- Spreads the pull of a handle's leg over a vented steel panel, 0.8 mm thick. There are two legs, 50 N each, and one shape must serve both.
- Datum (mm): the leg's M3 screw; "up" means toward the panel's nearest folded edge, where the flat ends at 5.1.
- The screw is 6 long, its head 5.6 wide. It passes this piece and the panel and must enter the leg by at least 3.
- Upper leg: light pipes, 2 round, 5.8 to the right, at 1.1 up and 3.1 down. Air holes from 4.4 leftward reach 1.8 up.
- Lower leg: a connector's opening from 6 leftward reaches 2.2 up; a latch cut-out begins 8.3 to the right. The fold here runs only from 4.1 left to 7.9 right.
- 40,000 a year.

The panel is weak between its holes and stiff at its fold, so this piece leads the load to the fold. It is a flat T of galvanised steel, cut in one stroke by a compound die. Being flat, it can be turned over to serve the other leg.

- The stem is 8.4 mm wide, rounded around the screw. It supports the whole 5.6 mm head and passes the light pipes by 0.6 mm.
- The arm lies from 2.6 to 5.1 mm up, between the openings and the fold. It runs 16 mm to the left but only 8 mm to the right, where the latch's cut-out begins. At the lower leg the stem meets the short fold directly, and the long arm beyond it only backs the strip beside the connector's opening.
- At 1.6 mm it is twice as thick as the panel and so eight times as stiff for the same width. The screw still enters the leg by 6 - 1.6 - 0.8 = 3.6 mm.

The model, in OpenSCAD:

```openscad
// Doubler.

$fn = 96;

HEIGHT = 40;
T = 0.8;  // sheet
BEND_R = 0.8;  // inner bend radius
ROOF_Z = HEIGHT - T;
HANDLE_ZS = [7.5, 32.5];
DOUBLER_T = 1.6;
DOUBLER_WIDTH = 8.4;
DOUBLER_ARMS = [-16, 8];
DOUBLER_ARM = 2.5;
FILLET_R = 1;
HOLE_D = 3.2;

left = DOUBLER_ARMS[0];
right = DOUBLER_ARMS[1];
edge = ROOF_Z - T - BEND_R - HANDLE_ZS[1];

module arms() {
    offset(r = FILLET_R)
        offset(delta = -FILLET_R)
            translate([left, edge - DOUBLER_ARM])
                square([right - left, DOUBLER_ARM]);
}

module tongue() {
    circle(d = DOUBLER_WIDTH);
    translate([-DOUBLER_WIDTH / 2, 0])
        square([DOUBLER_WIDTH, edge - DOUBLER_ARM / 2]);
}

module doubler() {
    linear_extrude(DOUBLER_T)
        difference() {
            // inner corners between tongue and arms
            offset(r = -FILLET_R)
                offset(delta = FILLET_R)
                    union() {
                        arms();
                        tongue();
                    }
            circle(d = HOLE_D);
        }
}

doubler();
```
